Four of these guide a sunroof pane along its rails, each turning on a 6 mm pin. From the pin's centre, the top of the rail's 3 mm thick inner wall is 5 mm below and the deck's underside 7 mm above; the deck is 2 mm thick, and the wall's edges are rounded to 0.4 mm. The part runs between them and also keeps the pane central against the inner faces of wall and deck. In places the wall has an upright-sided notch, 24.5 mm long and 30.5 mm across its sloped shoulders: some sliders stand in it and take 240 N lengthways, others must cross it without tipping. A plate 4.5 mm inside the wall's face has 4.8 mm holes, 12 mm ahead of and behind the pin, and a foam washer fills the gap. Before the pane slides, its rear pins, 320 mm behind the front ones, are lifted 14 mm and take their sliders out of the notches; the plate then slopes by 2.5 degrees, front end low, while the sliders stay level on the rails. The vertical load reaches 190 N. The rail is greased, and 120,000 parts are wanted yearly.

It is a small bearing with a side flange and two pegs, moulded in acetal, which runs well on aluminium and suits the quantity.

The running block is 24 mm long, 3 mm thick like the wall, and 11.7 mm high in the 12 mm gap. Its lower ends slope at 30 degrees over 4 mm, so it climbs out of the notch and over the shoulders. The flat left underneath is 16 × 3 mm; between the wall's rounded edges 16 × 2.2 mm of it bears, and carries 190 N at 5.4 MPa. The upright ends take the lengthways load.

The flange is 1.6 mm thick and laps wall and deck by 2 mm or more. At 40 mm long it bridges the notch, so side guidance never stops. Two 3.5 mm pegs reach into the plate's holes and keep the block within about 3 degrees of the plate while nothing is under it. That play lets the block stay level on the rail when the plate slopes by 2.5 degrees. Over the notch the pegs alone would then let its front dip by up to 5.6 degrees, but the deck over its rear end stops it sooner. Even at 5.6 degrees the foot of its upright front end would hang 3.8 mm below the pin, still above the wall's top at 5 mm, so the slope rides up the shoulder.

The bore is 6.25 mm for free turning. Two pockets keep the block's walls even, and the shape is symmetrical fore and aft, so it fits both rails.

The model, in OpenSCAD:

```openscad
// Slider. Runs between the rail's wall and deck, with its flange on their inner faces. The pegs keep it near level over the notch.

$fn = 96;

FINE_DRAFT = 0.6;
PIN_BORE = 6.25;
SLIDER_L = 24;
SLIDER_Z = [-4.9, 6.8];
SLIDER_T = 3;
SLIDER_LEAD = 4;
SLIDER_FLANGE = [40, [-7.5, 9], 1.6];
LEAD_IN = 30;
PEG_Y = 12;
PEG_D = 3.5;
PEG_L = 6.5;
SHOE_RIM = 2.2;
SHOE_WEB = 2.5;

low = SLIDER_Z[0];
high = SLIDER_Z[1];
end = SLIDER_L / 2;
length = SLIDER_FLANGE[0];
heights = SLIDER_FLANGE[1];
flange = SLIDER_FLANGE[2];
shoe_radius = 1.5;
eps = 0.01;

// Extrudes a profile drawn in Y and Z along X, from x = from to x = to.
module along_x(from, to) {
    translate([from, 0, 0])
        rotate([90, 0, 90])
            linear_extrude(to - from)
                children();
}

// A rectangle over the ranges a and b, with rounded corners.
module span(a, b, radius) {
    translate([a[0] + radius, b[0] + radius])
        offset(r = radius)
            square([a[1] - a[0] - 2 * radius, b[1] - b[0] - 2 * radius]);
}

module shoe_outline() {
    hull()
        for (m = [0, 1])
            mirror([m, 0]) {
                polygon([
                    [0, low],
                    [end - SLIDER_LEAD, low],
                    [end, low + SLIDER_LEAD * tan(LEAD_IN)]
                ]);
                translate([end - shoe_radius, high - shoe_radius])
                    circle(r = shoe_radius);
            }
}

module shoe() {
    // The root sinks into the flange, which closes the pockets.
    along_x(-eps, SLIDER_T)
        difference() {
            shoe_outline();
            for (m = [0, 1])
                mirror([m, 0])
                    span([PIN_BORE / 2 + SHOE_RIM, end - SHOE_RIM], [low + SHOE_WEB, high - SHOE_RIM], 1);
        }
}

module pegs() {
    for (y = [-PEG_Y, PEG_Y])
        translate([-flange + eps, y, 0])
            rotate([0, -90, 0])
                cylinder(
                    h = PEG_L + eps,
                    r1 = PEG_D / 2 + eps * tan(FINE_DRAFT),
                    r2 = PEG_D / 2 - PEG_L * tan(FINE_DRAFT)
                );
}

module bore() {
    rotate([0, 90, 0])
        cylinder(h = 2 * PEG_L, d = PIN_BORE, center = true);
}

module slider() {
    difference() {
        union() {
            along_x(-flange, 0)
                span([-length / 2, length / 2], heights, 3);
            shoe();
            pegs();
        }
        bore();
    }
}

slider();
```
